A penguin robot wears a sailor's hat, which also covers the way to the screws inside its head. Pupils pull it off by hand and push it back on.

Heights are from the flat shoulder on top of the head:
- Shoulder: outer radius 31.7 mm; its edge should be hidden. The head below is a ball of 39.5 mm radius.
- Collar: rises from the shoulder, radius 26.2 mm, 19.5 mm high, open at the top.
- Three spring tongues in the collar carry barbs out to a radius of 27.2 mm. Each barb's underside starts at 15.3 mm and slopes up 0.7 mm to its tip. A tongue gives 5 N per mm.
- Room above the shoulder: 60 mm.
- It must look right from the back row, in red, and stay on while the robot dances.
- One a year.

One hat a year pays for no mould, and the double wall of brim and crown would be awkward to machine. Sintered PA12 gives the shape in one piece, 1.3 mm thick in the crown, and takes red paint.

The brim flares from 68 to 84 mm across over 21.5 mm, wider than the head, so it reads as a sailor's hat. Its foot overlaps the shoulder's edge by about 2 mm. The crown tapers to 30 mm high. A 2 mm floor joins the two.

Inside, a bead of 26.5 mm radius leaves 0.3 mm round the collar, the play I allow between sintered parts. Its top edge, at 15.5 mm, meets the sloping undersides of the barbs, so the hat has nominally no play in height. Each tongue bends 0.7 mm to pass, about 3.5 N. A taper below the bead leads the barbs in. The bead stays unpainted, to keep the fit.

The model, in build123d:

```python
"""Hat."""

from build123d import *

COLLAR_R = 26.2
BARB_Z = 15.5
SINTER_PLAY = 0.3  # a side, between sintered pieces
HAT_WALL, BRIM_R, BRIM_H = 1.3, (34, 37.2, 42), 21.5
CROWN_R, CROWN_H, CROWN_ROUND = (31.8, 26.4), 30, 5

foot, waist, lip = BRIM_R
low, high = CROWN_R
inside = lambda z: (low - HAT_WALL + (high - low) * z / CROWN_H, z)
bead = COLLAR_R + SINTER_PLAY
with BuildPart() as hat:
    with BuildSketch(Plane.XZ) as profile:
        with BuildLine():
            ThreePointArc((foot, 0), (waist, BRIM_H / 2), (lip, BRIM_H))
            Line((lip, BRIM_H), (lip - HAT_WALL, BRIM_H))
            ThreePointArc((lip - HAT_WALL, BRIM_H), (waist - HAT_WALL, BRIM_H / 2), (foot - 0.8, 2))
            Polyline((foot - 0.8, 2), (low - 0.3, 2), (high, CROWN_H), (0, CROWN_H), (0, CROWN_H - HAT_WALL), inside(CROWN_H - HAT_WALL),
                     inside(BARB_Z), (bead, BARB_Z), (bead, BARB_Z - 1.5), inside(BARB_Z - 6), inside(0), (foot, 0))
        make_face()
        fillet(profile.vertices().sort_by_distance((high, CROWN_H, 0))[0], CROWN_ROUND)
        fillet(profile.vertices().sort_by_distance((*inside(CROWN_H - HAT_WALL), 0))[0], CROWN_ROUND - HAT_WALL)
    revolve(axis=Axis.Z)

result = hat.part
```
